In a 1600 A DC breaker frame, this part carries the middle pole's current from a riser back to a rear terminal. One is fitted at the top and one at the bottom. Datum: the riser's rear face, at the centre of its holes.

- Riser: 100 wide, four 13.5 holes, 60 across and 40 high.
- Terminal: front face 125 behind the datum, two 13.5 holes 27 to the left. At the top they are at heights 0 and -40, at the bottom 0 and +40.
- Insulating barriers stand 76.5 to either side.
- 1600 A continuous in air up to 40 °C; terminals may rise 80 K.
- Short circuit: 100 kA. Conductors 115 apart with opposite currents repel with 2 x 10⁻⁷ x 100 000² / 0.115 = 17.4 kN/m.
- One part should serve both places; 1000 a year.

Riser and terminal face each other 125 apart, so the link is a U of ETP copper bar, 120 x 10. It is bent twice on the flat with an inside radius of 12, drilled and tinned.

The bar carries 1600 / 1200 = 1.3 A/mm². The rear leg has three holes, 40 apart, where a terminal uses two: the middle one with the lower at the top, or with the upper at the bottom. This makes one part of two. It costs some section: (120 − 3 x 13.5) x 10 = 795 mm², or 2.0 A/mm².

The U closes 72 to the right. The bend then starts at 50, exactly where the riser's lap ends, and 4.5 remains to the barrier.

In a short circuit the legs push apart. Even as a free cantilever of 94 from the rear bolts, a leg sees 17.4 N/mm x 94² / 2 = 77 N m. On 1325 mm³ that is 58 MPa.

The model, in CadQuery:

```python
"""Middle link."""

import cadquery as cq

CLEAR = {3: 3.4, 4: 4.5, 5: 5.5, 6: 6.6, 8: 9, 10: 11, 12: 13.5}  # clearance holes
BAR_W = 100
BAR_R = 12
LINK_W = 120
LINK_T = 10
LINK_DEEP = 125
LINK_HOLES = (30, 20)
MIDDLE_LAP = -27

reach = 67
lap = MIDDLE_LAP

inside = (
    cq.Workplane("XY", origin=(-BAR_W / 2, LINK_T, 0))
    .box(BAR_W / 2 + reach - LINK_T / 2, LINK_DEEP - 2 * LINK_T, LINK_W, centered=(False, False, True))
    .edges("|Z and >X")
    .fillet(BAR_R)
)

link = (
    cq.Workplane("XY", origin=(-BAR_W / 2, 0, 0))
    .box(BAR_W / 2 + reach + LINK_T / 2, LINK_DEEP, LINK_W, centered=(False, False, True))
    .edges("|Z and >X")
    .fillet(BAR_R + LINK_T)
    .cut(inside)
)

link = (
    link.copyWorkplane(cq.Workplane("XZ"))
    .rarray(2 * LINK_HOLES[0], 2 * LINK_HOLES[1], 2, 2)
    .hole(CLEAR[12], LINK_T)
)
link = (
    link.copyWorkplane(cq.Workplane("XZ", origin=(lap, LINK_DEEP - LINK_T, 0)))
    .pushPoints([(0, 2 * k * LINK_HOLES[1]) for k in (-1, 0, 1)])  # three, so that it serves above and below
    .hole(CLEAR[12], LINK_T)
)

result = link
```
